The nose of our quadcopter touches down first, on tarmac or grass, and this part takes the scraping under the bottom plate.

In mm from the middle of the motor axes, y forward, the bottom plate's nose is 45 half-wide at y 286 and 33 at y 332, and ends at y 339. It is 2.5 thick and has openings near the centre line, which reach forward to y 312.

Six M3 screws come up through this part and the bottom plate: at (±33, 292) into posts, and at (±25.5, 285) and (±25.5, 318) into the camera's side plates. Their heads must not touch the ground. Further aft, nuts hang 2 mm below the bottom plate and should stay off flat ground as well. The tail stands on two screw heads at (±25, -201), which hang 2.4 mm down.

The craft can weigh 5.8 kg and lands at up to 0.8 m/s. We build 300 a year.

Two things set the thickness: nuts that hang 2 mm down, and M3 countersinks 1.7 mm deep. A 2.5 mm plate covers both: with the tail on its 2.4 mm screw heads the frame stands all but level, with just over 0.4 mm under the nuts. I use 7075-T6, hard enough for scraping, routed to the nose's own outline so that no step at the front catches grass.

Behind y 300 the middle is left out, 41 mm wide. No screws stand there, so the part becomes a broad bar with two short legs that reach back round the rear screws.

Pockets 1.7 mm deep lighten the face that meets the bottom plate, and the ground side stays smooth. The bottom plate covers most of their area, but the tips of its openings leave the pockets beside the centre line partly open from above, so dirt has to be brushed out there. Each screw keeps a 9 mm boss at full thickness, so the sunk heads draw metal on metal. Ribs of 1.2 mm hold up the 0.8 mm floor between them. The blank is turned over once, for the countersinks.

The model, in FreeCAD:

```python
"""Skid plate. Doubles the nose from below; built with its countersunk face up."""

import math

import FreeCAD as App
import Part
from FreeCAD import Vector

PLATE = 2.5
UP = Vector(0, 0, 1)
FLOOR = 0.8
RIM = 1.1  # stays at full thickness along every edge
RIB = 1.2
POCKET_CORNER = 1.7
SMALLEST_POCKET = 20  # mm2 that the cutter's centre can sweep
POST_BOSS = 9
SINK_HOLE = 3.4  # ISO 10642 M3: the cone takes two thirds of the plate
SINK = 6.75


def pair(x, y):
    return [(x, y), (-x, y)]


NOSE_POSTS = pair(33, 292)
NOSE_EDGE = [(0, 339.5, 8), (7.5, 335.5, 4), (15.5, 335.5, 3), (19.5, 339.5, 3), (37.5, 332, 19), (40, 302, 50),
             (45, 286, 2)]
SKID_EDGE = [*NOSE_EDGE, (36, 277, 2), (20.5, 277, 3), (20.5, 300, 8)]  # closes the front tips of the bottom plate's openings from below
NOSE_RIB = [(19, 292), (42, 292)]
SKID_RIBS = [NOSE_RIB, [(0, 304.5), (36, 324)], [(0, 301), (0, 338)]]
CAGE = 46  # between the side plates
SIDE_PLATE = 5
CAMERA_AXIS = (285, 24)
CAGE_SCREWS_Y = (CAMERA_AXIS[0], 318)  # two screws from below draw each side plate down on the bottom plate
CAGE_SCREWS = [spot for y in CAGE_SCREWS_Y for spot in pair((CAGE + SIDE_PLATE) / 2, y)]


def both_sides(half):
    """A right half and its mirror image, as one ring of corners."""
    return half + [(-x, y, r) for x, y, r in reversed(half) if x]


def line(a, b):
    return Part.LineSegment(a, b).toShape()


def arc(a, middle, b):
    return Part.Arc(a, middle, b).toShape()


def outline(corners):
    """The face inside a ring of corners, each rounded to its own radius."""
    points = [Vector(x, y, 0) for x, y, _ in corners]
    rounds = []
    for i, (x, y, radius) in enumerate(corners):
        corner = points[i]
        back = (points[i - 1] - corner).normalize()
        ahead = (points[(i + 1) % len(points)] - corner).normalize()
        half_angle = back.getAngle(ahead) / 2
        reach = radius / math.tan(half_angle)
        middle = corner + (back + ahead).normalize() * (radius / math.sin(half_angle) - radius)
        rounds.append((corner + back * reach, middle, corner + ahead * reach))
    edges = []
    for this, following in zip(rounds, rounds[1:] + rounds[:1]):
        edges += [arc(*this), line(this[2], following[0])]
    return Part.Face(Part.Wire(edges))


def bar(a, b, width):
    """A flat bar with round ends, centred on a and b."""
    a, b = Vector(*a, 0), Vector(*b, 0)
    along = (b - a).normalize() * (width / 2)
    side = UP.cross(along)
    return Part.Face(Part.Wire([
        line(a - side, b - side),
        arc(b - side, b + along, b + side),
        line(b + side, a + side),
        arc(a + side, a - along, a - side),
    ]))


def ribs(runs, width=RIB):
    """A bar from each point of a run to the next."""
    return [bar(a, b, width) for run in runs for a, b in zip(run, run[1:])]


def mirrored(runs):
    return runs + [[(-x, y) for x, y in run] for run in runs if any(x for x, _ in run)]


def bosses(spots, d):
    return [Part.Face(Part.Wire([Part.Circle(Vector(x, y, 0), UP, d / 2).toShape()])) for x, y in spots]


def pocket_wall(bay):
    """The wall that a cutter leaves when its centre runs round the boundary of a bay."""
    edges = [edge for edge in bay.OuterWire.OrderedEdges if edge.Length > 0.02]
    paths = []
    runs = []
    for edge, following in zip(edges, edges[1:] + edges[:1]):
        first, last = edge.ParameterRange
        spots = [first, (first + last) / 2, last]
        path = [edge.valueAt(t) for t in spots]
        outward = [edge.tangentAt(t).cross(UP) for t in spots]
        if bay.distToShape(Part.Vertex(path[1] + outward[1] * 0.01))[0] < 0.001:
            outward = [direction * -1 for direction in outward]
        run = [point + direction * POCKET_CORNER for point, direction in zip(path, outward)]
        # each edge runs towards the following one
        if following.distToShape(Part.Vertex(path[0]))[0] < following.distToShape(Part.Vertex(path[2]))[0]:
            path.reverse()
            run.reverse()
        paths.append(path)
        runs.append(run)
    wall = []
    for edge, path, (start, middle, end), (following, _, _) in zip(edges, paths, runs, runs[1:] + runs[:1]):
        corner = (end - following).Length > 0.02
        end = end if corner else following
        wall.append(arc(start, middle, end) if isinstance(edge.Curve, Part.Circle) else line(start, end))
        if corner:
            centre = path[2]
            bisector = ((end - centre) + (following - centre)).normalize()
            wall.append(arc(end, centre + bisector * POCKET_CORNER, following))
    return Part.Wire(wall)


def pockets(face, solid):
    """All of a face but its rim and the solid shapes, with round corners.

    The solid shapes come wider by POCKET_CORNER all round.
    """
    room = face.makeOffset2D(-RIM - POCKET_CORNER).cut(solid)  # for the cutter's centre
    return [Part.Face(pocket_wall(bay)) for bay in room.Faces if bay.Area > SMALLEST_POCKET]


plan = outline(both_sides(SKID_EDGE))
plate = plan.extrude(UP * PLATE)

cuts = []
sink_depth = (SINK - SINK_HOLE) / 2  # 90 degree cone
for x, y in NOSE_POSTS + CAGE_SCREWS:
    cuts.append(Part.makeCylinder(SINK_HOLE / 2, PLATE + 2, Vector(x, y, -1)))
    cuts.append(Part.makeCone(SINK_HOLE / 2, SINK / 2, sink_depth, Vector(x, y, PLATE - sink_depth)))
plate = plate.cut(cuts)

solid = (bosses(NOSE_POSTS + CAGE_SCREWS, POST_BOSS + 2 * POCKET_CORNER)
         + ribs(mirrored(SKID_RIBS), RIB + 2 * POCKET_CORNER))
plate = plate.cut([pocket.extrude(UP * (PLATE - FLOOR)) for pocket in pockets(plan, solid)])

result = plate.removeSplitter()
Part.show(result)
```
